This is the inner half of the gearbox in a toy robot's left pod. It also ties the pod to the body. Datum (mm): floor under the pod, x outward, y rearward, z up; places are (y,z).

- Lid: seam x −6; gear room y −30.2 to 7.2, z 4.4–31.6, rounded out to Ø17.6 about the second gear pin; motor bed behind it to y 33.7, z 11–33.9; 2 mm screws (−32.4,13), (14,8.8).
- Motor: Ø20.1, flats 15.1, 25 long; axis x −6, z 22.4, front y 7.25; end bosses Ø6.1; two terminal tabs at the rear, 6.6 above and below the axis.
- Gear pins, Ø1.5x12: (−3.75,22.44), (−12.58,24.18), (−19.52,18.44). Gears to Ø13.9; inner faces x −13.2, −15.9, −19.4.
- Axle: Ø2, (−10,14), from x −21.6; gear Ø15.7 from x −19.4.
- Pod wall: inner face x −15, screws (3,10), (4.4,27.4); window y −30 to 0, below z 29.7.
- Pod boss: face x −9, (−33,19.6).
- Body socket: x −28.95 to −25.25, z 19.35–25.65, opening rearward at y −22.3; 112 N along x.
- Greased, indoors; 200,000 yearly.

The axle turns for hours, so the case is acetal, which runs on greased steel without a bushing. The axle's bore is 2.15 mm. The gear pins stand still and are gripped in blind bores of 1.47 mm.

The last gears lie deeper than the pod's wall. The case therefore has two main depths: a floor at x −12.3, and a bulge to x −23 that passes through the window. Between them, round drums at the first two gears reach x −14.6, and the motor's bed x −14.95. Walls are 1.3 mm, and small bosses set each gear's height. The skid under the bulge is eight ribs along x, 26 mm over all. A solid skid would bring the plastic there to 3.1 mm, which would sink and warp the bulge as it cools. The ribs are 0.8 mm thick, drafted to 0.5, and the grooves between them go down to the bulge's own wall.

The hook stands on the bulge and points forward into the body's socket with 0.15 mm of play. It is 3.4 mm thick and 6 high. With 112 N right at its tip, 3.6 mm out, it sees 112 x 3.6 / 11.6 mm³ = 35 MPa, well under acetal's yield. Two gussets back it, and ribs inside lead the pull into the walls.

Two bosses meet the pod's wall, and a lug 3 mm thick is screwed down ahead of the window, so that the case bridges it. Injection moulding forms it all in one piece. The mould opens along x, so the 2.4 mm gap between the hook's finger and the bulge needs a slide that draws forward.

CAD program (build123d, mm):

```python
"""Gear case left."""

import math
from functools import cache
from build123d import *

X, Y, Z = Vector(1, 0, 0), Vector(0, 1, 0), Vector(0, 0, 1)
SIDES = (1, -1)  # left, right
DRAFT = 0.7
PLAY, LEAD_IN = 0.1, 0.3  # play on each side
RUNNING = 0.15  # by which a bore is wider than the steel pin that it turns on
BOSS, PILOT, CLEAR = 4.4, 1.6, 2.3  # for tapping screws of 2
WELL_FLOOR = 2.0
POD_HALF = 16.7
POD_WALL = 1.7
HOOK_X, HOOK_Y, HOOK_Z = (-28.8, -25.4), (-25.6, -22, -18.4), (19.5, 25.5)  # its finger; tip, front and back of its root; height
HOOK_GUSSET = 9
HOOK_RIBS = ((-28.3, 19), (-24, 25.3), (-18.5, 28))
TYRE_D = 28
AXLE_Y = -10
AXLE_D = 2
AXLE_X = (-21.6, 6)
MODULE = 0.5
SMALL_TEETH = 10
LARGE_TEETH = 26
LAST_TEETH = 12
OUTPUT_TEETH = 30
GEAR_PIN = (1.5, 12)
GEAR_HUB = 3.4
PIN_CIRCLE = MODULE * (LAST_TEETH + OUTPUT_TEETH) / 2  # all three gear pins stand on it, round the axle
PIN_STEP = 2 * math.degrees(math.asin(MODULE * (SMALL_TEETH + LARGE_TEETH) / 4 / PIN_CIRCLE))
AXLE = (AXLE_Y, TYRE_D / 2)
THIRD, SECOND, CROWN = ((AXLE_Y - PIN_CIRCLE * math.cos(a), AXLE[1] + PIN_CIRCLE * math.sin(a)) for a in (math.radians(25 + k * PIN_STEP) for k in range(3)))
CASE_SEAM, CASE_WALL, CASE_LID, CASE_FLOOR, CASE_BULGE, CASE_DRUM = -6, 1.3, -1.9, -12.3, -23, 8.6
GEAR_X = {CROWN: -13.2, SECOND: -15.9, THIRD: -19.4, AXLE: -19.4}  # each gear's inner face
CASE = ((-30.2, 4.4, 2), (7.2, 4.4, 2), (7.2, 31.6, 2), (-20, 31.6, 4), (-30.2, 22.5, 4))
BULGE = ((-29.7, 4.5, 2), (-0.3, 4.5, 2), (-0.3, 29.4, 2), (-22, 29.4, 5), (-29.7, 21.7, 5))
CASE_SCREWS = ((-32.4, 13), (14, 8.8))
SKID_YS, SKID_Z, SKID_RIB = [-27.6 + 3.6 * k for k in range(8)], (2.8, 5), 0.8  # ribs of 0.6 of the bulge's wall, so that it doesn't sink
CASE_TIES = ((3, 10), (4.4, 27.4))
CASE_LUG, CASE_LUG_T = (-33, 19.6), 3  # screwed to the pod's wall, so that the case bridges its window and stiffens the pod's nose
MOTOR_D = 20.1
MOTOR_FLATS = 15.1
MOTOR_L = 25
MOTOR_BOSS = (6.1, 1.6)
MOTOR_Y = CROWN[0] + 11
MOTOR_TAB = 6.6
CUT = Mode.SUBTRACT


def lean(length, degrees=DRAFT):
    return length * math.tan(math.radians(degrees))


def around(middle, size):
    return middle - size / 2, middle + size / 2


def block(x, y, z):
    (x0, x1), (y0, y1), (z0, z1) = sorted(x), sorted(y), sorted(z)
    return Solid.make_box(x1 - x0, y1 - y0, z1 - z0, Plane((x0, y0, z0)))


def peg(at, way, d, length, draft=DRAFT):
    """A boss or a hole, d across at its start; it widens along the way by the draft."""
    plane = Plane(at, z_dir=way)
    return Solid.make_cone(d / 2, d / 2 + lean(length, draft), length, plane) if draft else Solid.make_cylinder(d / 2, length, plane)


def profile(corners):
    """The sketch of a round piece, from (radius, height) corners."""
    return Face(Wire.make_polygon([(r, 0, z) for r, z in corners]))


def turned(corners, plane=Plane.XY):
    """That sketch, revolved about the plane's z."""
    return Solid.revolve(profile(corners), 360, Axis.Z).transform_shape(plane.reverse_transform)


def bore(at, way, d, length, draft=0.0, lead=LEAD_IN):
    """A hole with a lead-in at its mouth."""
    return turned([(0, 0), (d / 2 + lead, 0), (d / 2, lead), (d / 2 + lean(length, draft), length), (0, length)], Plane(at, z_dir=way))


def spot(axis, level, u, v):
    """A point of a sketch across that axis: u, v are y, z across x; x, z across y; x, y across z."""
    return Vector(*{"x": (level, u, v), "y": (u, level, v), "z": (u, v, level)}[axis])


def rounded(corners, axis, level, grow=0.0):
    """An outline of (u, v, radius) corners, anticlockwise, grown outward; a radius of 0 stays sharp."""
    points, arcs = [Vector(*c[:2]) for c in corners], []
    for k, p in enumerate(points):
        a, b = (p - points[k - 1]).normalized(), (points[(k + 1) % len(points)] - p).normalized()
        out = (a + b).cross(Z) / (1 + a.dot(b))
        turn, radius = math.atan2(a.cross(b).Z, a.dot(b)), corners[k][2] if len(corners[k]) > 2 else 0
        radius = max(radius + math.copysign(1, turn) * grow, min(radius, 1) / 2) if radius else 0
        p, leg = p + out * grow, radius * math.tan(abs(turn) / 2)
        ends = (p - a * leg, p + (b - a).normalized() * radius * (1 / math.cos(turn / 2) - 1), p + b * leg) if radius else (p,)
        arcs.append([spot(axis, level, q.X, q.Y) for q in ends])
    edges = []
    for arc, following in zip(arcs, arcs[1:] + arcs[:1]):
        if len(arc) == 3:
            edges.append(Edge.make_three_point_arc(*arc))
        edges.append(Edge.make_line(arc[-1], following[0]))
    return Wire(edges)


def prism(corners, axis, start, end, grow=0.0, draft=DRAFT):
    """That outline from start to end along the axis; it widens on the way by the draft."""
    return Solid.make_loft([rounded(corners, axis, start, grow), rounded(corners, axis, end, grow + lean(abs(end - start), draft))], ruled=True)


def oblong(u, v, radius=0):
    (u0, u1), (v0, v1) = sorted(u), sorted(v)
    return (u0, v0, radius), (u1, v0, radius), (u1, v1, radius), (u0, v1, radius)


def stroke(a, b, width):
    """The outline of a slot from a to b."""
    a, b = Vector(*a), Vector(*b)
    along = (b - a).normalized() * (width / 2)
    across = Z.cross(along)
    return [(p.X, p.Y, 0.45 * width) for p in (a - along - across, b + along - across, b + along + across, a - along + across)]


def pilot(at, way, length):
    return bore(at, way, PILOT, length, -0.55)


GEAR_SPOTS = (CROWN, SECOND, THIRD)


def motor_tub(side, grow=0.0):
    """The motor's bed on that side of the case's seam."""
    y, z, r = (MOTOR_Y - 0.03, MOTOR_Y + MOTOR_L + PLAY), CROWN[1], MOTOR_D / 2 + PLAY
    rows = ((0, r + 0.04, 0.08), (3, r, 0.05), (MOTOR_FLATS / 2 + PLAY + grow, 7.3 - 0.5 * grow, 0))
    return Solid.make_loft([rounded(oblong((y[0] - more, y[1] + more), around(z, 2 * half)), "x", CASE_SEAM + side * x, grow) for x, half, more in rows], ruled=True)


def case_body(side, inset=0.0):
    """The gear case on that side of its seam: its outside or, drawn in by the wall, its room."""
    deep = CASE_LID - CASE_SEAM if side > 0 else CASE_DRUM
    tub = lambda corners, end: prism(corners, "x", CASE_SEAM, end - side * inset, -inset, -DRAFT)
    drum = lambda at, d: peg((CASE_SEAM, *at), X * side, d - 2 * inset, deep - inset, -DRAFT)
    tubs = [tub(CASE, CASE_LID if side > 0 else CASE_FLOOR), motor_tub(side, CASE_WALL - inset), drum(SECOND, 17.6)]
    return tubs if side > 0 else [*tubs, tub(BULGE, CASE_BULGE), drum(CROWN, 10)]


def motor_notches():
    """For the motor's two bosses and its two tabs."""
    tabs = [block(around(CASE_SEAM, 3), (MOTOR_Y + 9, MOTOR_Y + MOTOR_L + 3), around(CROWN[1] + s * MOTOR_TAB, 2.4)) for s in SIDES]
    return [peg((CASE_SEAM, MOTOR_Y - 3, CROWN[1]), Y, MOTOR_BOSS[0] + PLAY, MOTOR_L + 6, 0), *tabs]


def case_half(side):
    with BuildPart() as part:
        add(case_body(side))
        add([peg((CASE_SEAM, y, z), X * side, 5.8, WELL_FLOOR if side > 0 else 6, -DRAFT) for y, z in CASE_SCREWS])
        add(case_body(side, CASE_WALL), mode=CUT)
        add(motor_notches(), mode=CUT)
    return part.part


def pin_start(at):
    return GEAR_X[at] - (2.6 if at == THIRD else 3)


def case_hook():
    """It stands on the bulge and points forward, into the body's socket; two gussets back it."""
    (inner, outer), (tip, front, back), (low, high), floor = HOOK_X, HOOK_Y, HOOK_Z, CASE_BULGE + 0.5
    plan = ((floor, back + 0.1), (inner, back, 1), (inner + 0.05, tip, 0.8), (outer - 0.05, tip, 0.8), (outer, front, 0.6), (floor, front - 0.05))
    hook = prism(plan, "z", low, high, draft=0) & prism(oblong((tip - 1, back + 1), HOOK_Z), "x", floor, inner - 1, draft=-DRAFT)
    gussets = [prism(((floor, back - 1), (floor, back + HOOK_GUSSET), (inner + 1.2, back - 0.2), (inner + 1.2, back - 1)), "z", z, z + CASE_WALL, draft=0) for z in (low + 0.3, high - 0.3 - CASE_WALL)]
    return [hook, *gussets]


@cache
def make_gear_case_left():
    """The inner half: its bulge holds the last two stages, stands through the pod's wall and hooks into the torso."""
    wall, (y, z) = POD_WALL - POD_HALF, CASE_LUG
    with BuildPart() as part:
        add(case_half(-1))
        add([boss for y, z in CASE_TIES for boss in (peg((wall, y, z), X, BOSS, CASE_FLOOR - wall + 0.5), peg((wall + 7, y, z), -X, BOSS, 4))])
        add([pilot((wall, y, z), X, 6) for y, z in CASE_TIES], mode=CUT)
        add(prism(((y - 1.2, z - 5.2, 0), (y + 3.5, z - 5.2, 0), (y + 3.5, z + 2.8, 0), (y - 2.8, z + 2.8, 2.5), (y - 2.8, z - 1, 2.5)), "x", CASE_SEAM, CASE_SEAM - CASE_LUG_T, draft=-DRAFT))
        add(peg((CASE_SEAM - CASE_LUG_T - 1, y, z), X, CLEAR, CASE_LUG_T + 2), mode=CUT)
        add([prism(oblong(around(y, SKID_RIB), SKID_Z), "x", CASE_FLOOR, CASE_BULGE, draft=-DRAFT) for y in SKID_YS])  # the skid
        add(case_hook())
        add([prism(stroke(THIRD, end, CASE_WALL), "x", GEAR_X[THIRD] - 0.7, CASE_BULGE + 0.6) for end in HOOK_RIBS])  # they lead the hook's pull into the walls
        add([peg((x - PLAY, *at), -X, GEAR_HUB + (at == AXLE), x - CASE_BULGE - 0.6) for at, x in GEAR_X.items()])
        add(prism(oblong((CROWN[0], BULGE[1][0] - 0.8), around(CROWN[1], 3)), "x", GEAR_X[CROWN] - 0.4, CASE_BULGE + 0.6))  # ties that boss to the wall
        add([bore((GEAR_X[at] - PLAY, *at), -X, GEAR_PIN[0] - 0.03, GEAR_X[at] - PLAY - pin_start(at)) for at in GEAR_SPOTS], mode=CUT)
        add(bore((GEAR_X[AXLE] - PLAY, *AXLE), -X, AXLE_D + RUNNING, GEAR_X[AXLE] - AXLE_X[0] + 0.2), mode=CUT)
        add([pilot((CASE_SEAM, y, z), -X, 4.9) for y, z in CASE_SCREWS], mode=CUT)
    return part.part


result = make_gear_case_left()
```
